- Endless track for one side of a 9.2 kg pool cleaning robot. It grips floor and wall and carries drive from the rear wheel to the front one.
- Two equal wheels on fixed axes 284 mm apart, with no adjuster. Measured outboard from the wheels' inner face: plain flange, radius 62.5, from 12 to 14.5 mm; 48 teeth of module 2.5, tip radius 62.4, root 56.9, from 14.5 to 44; plain rim, radius 62, from 44 to 51.
- A fixed guard ends at 11 mm. A wheel arch lies 74 mm above the axles.
- Driven wheel: 3 N m rated, 6 N m peak. Speed 0.2 m/s.
- Chlorinated water, sun, rough tiles.
- 80,000 a year.

With no adjuster, the track must supply its own tension. I mould it in TPU for axles 280.5 mm apart, so fitting stretches it by 7 mm in about 966. With a band 4 to 4.5 mm thick and a modulus near 30 MPa that is about 40 N in each run. Rated torque makes a difference of 3 / 0.0625 = 48 N between the runs, so the slack one keeps about 16 N. At 6 N m it goes slack, and skipping has to be tested. The 16 N are those of a new track: TPU held stretched relaxes, and once two fifths of the 40 N are gone, the run is slack at rated torque too. So aged tracks have to be tested as well, at 3 and at 6 N m.

115 inner teeth, 4.2 mm deep, match the wheel's pitch once the band is stretched, and clear its roots by about 1.4 mm. They span 28.5 mm of the 42 mm width, so they run between flange and outer rim and keep the track from walking off.

Outside, 48 tapered ribs 3.5 mm high give grip. The mould parts round the middle of the width, and ribs and teeth draw sideways without slides.

CAD program (CadQuery, mm):

```python
"""Track. z points outboard from its inboard edge, which lies 12 outboard of the wheels' inner face; x points forward."""

import cadquery as cq

AXLE_Y = 142
TRACK_W = 42
TRACK_BAND, RIB_H, TRACK_RIBS, TRACK_TEETH = 4, 3.5, 48, 115
TRACK_CENTRES, TRACK_GRIP = 2 * AXLE_Y - 3.5, 0.5  # as moulded, short and under the wheels' radius: fitted, it is stretched by 7 and pulls 40 N
MODULE = 2.5
WHEEL_TEETH = 48
WHEEL_R = MODULE * (WHEEL_TEETH / 2 + 1)


def loop(inner, outer, width):
    """A closed belt around both wheels, between two radii."""
    return (
        cq.Workplane("XY")
        .slot2D(TRACK_CENTRES + 2 * outer, 2 * outer)
        .slot2D(TRACK_CENTRES + 2 * inner, 2 * inner)
        .extrude(width)
    )


def track_places(count):
    """Evenly spaced places along the track, from its rearmost point; x points outward, and the origin lies at the wheels' radius, TRACK_GRIP outside the toothed inner face."""
    fitted_pitch = 4 * AXLE_Y / (TRACK_TEETH - WHEEL_TEETH)
    arc, straight = fitted_pitch * WHEEL_TEETH / 2, TRACK_CENTRES
    length = 2 * (arc + straight)
    for k in range(count):
        half, run = divmod(k * length / count + arc / 2, length / 2)
        turn, along = 90 + 180 * min(run / arc, 1.0), max(run - arc, 0.0)
        yield (
            cq.Location(cq.Vector(0, 0, 0), cq.Vector(0, 0, 1), 180 * half)
            * cq.Location(cq.Vector(along - straight / 2, 0, 0), cq.Vector(0, 0, 1), turn)
            * cq.Location(cq.Vector(WHEEL_R, 0, 0))
        )


top = TRACK_BAND + RIB_H
rib = (
    cq.Workplane("XY")
    .polyline([(1, -3.6), (top, -1.7), (top, 1.7), (1, 3.6)])
    .close()
    .extrude(TRACK_W)
    .intersect(
        cq.Workplane("XZ")
        .polyline([(1, 0), (TRACK_BAND, 0), (top, 2), (top, TRACK_W - 4), (TRACK_BAND, TRACK_W), (1, TRACK_W)])
        .close()
        .extrude(5, both=True)
    )
    .solids()
    .val()
)
tooth = (
    cq.Workplane("XY", origin=(0, 0, 3))
    .polyline([(1, -2.7), (-4.7, -0.9), (-4.7, 0.9), (1, 2.7)])
    .close()
    .extrude(31.5 - 3)
    .solids()
    .val()
)

band = loop(WHEEL_R, WHEEL_R + TRACK_BAND, TRACK_W).union(loop(WHEEL_R - TRACK_GRIP, WHEEL_R + 1, 31.5))
ribs = [rib.moved(place) for place in track_places(TRACK_RIBS)]
teeth = [tooth.moved(place) for place in track_places(TRACK_TEETH)]
track = band.solids().val().fuse(*ribs, *teeth).clean()

result = cq.Workplane(obj=track)
```
